Inside a saw's D-shaped handle, a finger-wide lever starts the motor, but only after a safety bar has been shifted. Taking its pivot, a post that tapers from 4.45 mm at the lever's underside to 4.16 mm at its top, as datum (x along the grip, y toward the fingers, mm), the finger opening runs from x 10 to 124 behind a 2.5 mm wall whose inner face is at y 6.5. The switch's plunger stands at x 69, its tip at y 3, and needs about 3 mm of push toward −y. A return spring, 8 mm across, presses at x 98, y 3. The bar's tooth is 3.2 mm wide at x 89, with its top at y −15.9, and shifts 4.5 mm either way. The handle leaves 14.4 mm of height. A hard squeeze on the locked lever is 100 N; 30,000 a year, gloved hands, dust.

A long lever lets any finger pull it, so the pivot sits at one end and the face fills the opening's length, standing 14 mm into it and 22 mm at the far end. Turning by 2.4° moves the plunger 69 × sin 2.4° = 2.9 mm.

Behind the back, at x 89, a 3.2 mm wide finger reaches 18.6 mm toward the safety bar and stops 0.3 mm short of its tooth. Locked, and squeezed at the far end, it takes 100 × 120/89 = 135 N on 3.2 × 14 mm, about 3 MPa. The bar's 4.5 mm shift clears the 3.2 mm overlap by 1.3 mm.

At the far end a lip passes behind the handle's wall, so the spring holds the trigger there at rest.

I mould it in glass-filled nylon, 14 mm high and open on one side, with 2.3 mm walls. Red marks it as the control. An 11 mm boss surrounds the pivot, its bore slightly tapered for the mould, from 4.8 mm at the open side to 4.5 mm; the post tapers alike, so 0.35 mm of play remains all the way up.

The part in FreeCAD (millimetres):

```python
"""Trigger, drawn where it sits in the saw's head: the pivot, the brief's datum, is at x 39, y -369, and the open side, at z 85, faces down."""

import math

import FreeCAD as App
import Part
from FreeCAD import Vector

FINGER_ROOM = (49, 163, -360, -307)
TRIGGER_AT = (39, -369)
TRIGGER_Z = (85, 99)
TRIGGER_BACK = -366
BAR_Y = -392.6
FINGER_X = 128
DRAFT = 0.6


def pad(corners, start, end, radii=None):
    """Extrudes a polygon along z; it narrows from start to end.

    The corners run anticlockwise. Radii, one per corner, round them: 0 is sharp, and an inner corner's is negative.
    """
    inset = (end - start) * math.tan(math.radians(DRAFT))
    lift = Vector(0, 0, end - start)
    points = [Vector(px, py, start) for px, py in corners]
    # Inward normal of the side that leaves each corner
    normals = [Vector(a.y - b.y, b.x - a.x, 0).normalize()
               for a, b in zip(points, points[1:] + points[:1])]

    ends, sides = [], []
    for i, radius in enumerate(radii or [0] * len(points)):
        before, after = normals[i - 1], normals[i]
        mitre = (before + after) * (1 / (1 + before.dot(after)))
        low_arc, high_arc = [], []
        if radius:
            centre = points[i] + mitre * radius
            first, last = [(centre - n * radius, centre - n * (radius - inset) + lift) for n in (before, after)]
            middle = (before + after).normalize()
            turn = math.copysign(math.degrees(before.getAngle(after)), radius)
            sides.append(Part.makeLine(*first).revolve(centre, Vector(0, 0, 1), turn))
            low_arc = [Part.Arc(first[0], centre - middle * radius, last[0]).toShape()]
            high_arc = [Part.Arc(first[1], centre - middle * (radius - inset) + lift, last[1]).toShape()]
        else:
            first = last = (points[i], points[i] + mitre * inset + lift)
        ends.append((first, last, low_arc, high_arc))

    # Each corner's arc, then the side that leaves it
    bottom, top = [], []
    for (_, a, low_arc, high_arc), (b, *_) in zip(ends, ends[1:] + ends[:1]):
        sides.append(Part.Face(Part.makePolygon([a[0], b[0], b[1], a[1], a[0]])))
        bottom += low_arc + [Part.makeLine(a[0], b[0])]
        top += high_arc + [Part.makeLine(a[1], b[1])]

    caps = [Part.Face(Part.Wire(edges)) for edges in (bottom, top)]
    return Part.Solid(Part.Shell(sides + caps))


def post(at, d, start, end):
    """A round boss, or a cored hole, that narrows from start to end."""
    height = end - start
    return Part.makeCone(d / 2, d / 2 - height * math.tan(math.radians(DRAFT)), height, Vector(*at, start))


x = TRIGGER_AT[0]
face, back, (z0, z1) = FINGER_ROOM[2] + 14, TRIGGER_BACK, TRIGGER_Z

# Finger rest, with its lower end inside the back strip
wall_x = 50.5 - 1.5 * 0.5 / (face - back - 2.5)
trigger = pad([(wall_x, back + 1), (161, back + 1), (161, face + 8), (155, face + 8),
               (146, face), (51, face)], z0, z1, radii=[0, 0, 2, 2, -8, 2])

# Back strip and the thicker stop at its end
strip = pad([(x, back - 0.01), (168, back), (168, back + 2.5), (x, back + 2.5)], z0, z1)
stop = pad([(155, back + 1), (168, back + 1), (168, back + 3.4), (155, back + 3.4)], z0, z1)
trigger = trigger.fuse(strip).fuse(stop)

# Pocket, with a wedge under the raised end of the finger rest
pocket = pad([(53.5, back + 2.3), (158.5, back + 2.3), (158.5, face - 2.3), (53.5, face - 2.3)], z0, z1 - 2.3)
wedge = pad([(138, face - 8.3), (158.5, face - 8.3), (158.5, face + 4)], z0, z1 - 2.3)
trigger = trigger.cut(pocket.fuse(wedge))

# Finger that reaches the bar
finger = pad([(FINGER_X - 1.6, BAR_Y + 8), (FINGER_X + 1.6, BAR_Y + 8),
              (FINGER_X + 1.6, back + 1), (FINGER_X - 1.6, back + 1)], z0, z1)
trigger = trigger.fuse(finger)

# Pivot
trigger = trigger.fuse(post(TRIGGER_AT, 11, z0, z1)).cut(post(TRIGGER_AT, 4.8, z0, z1))

result = trigger.removeSplitter()
Part.show(result)
```
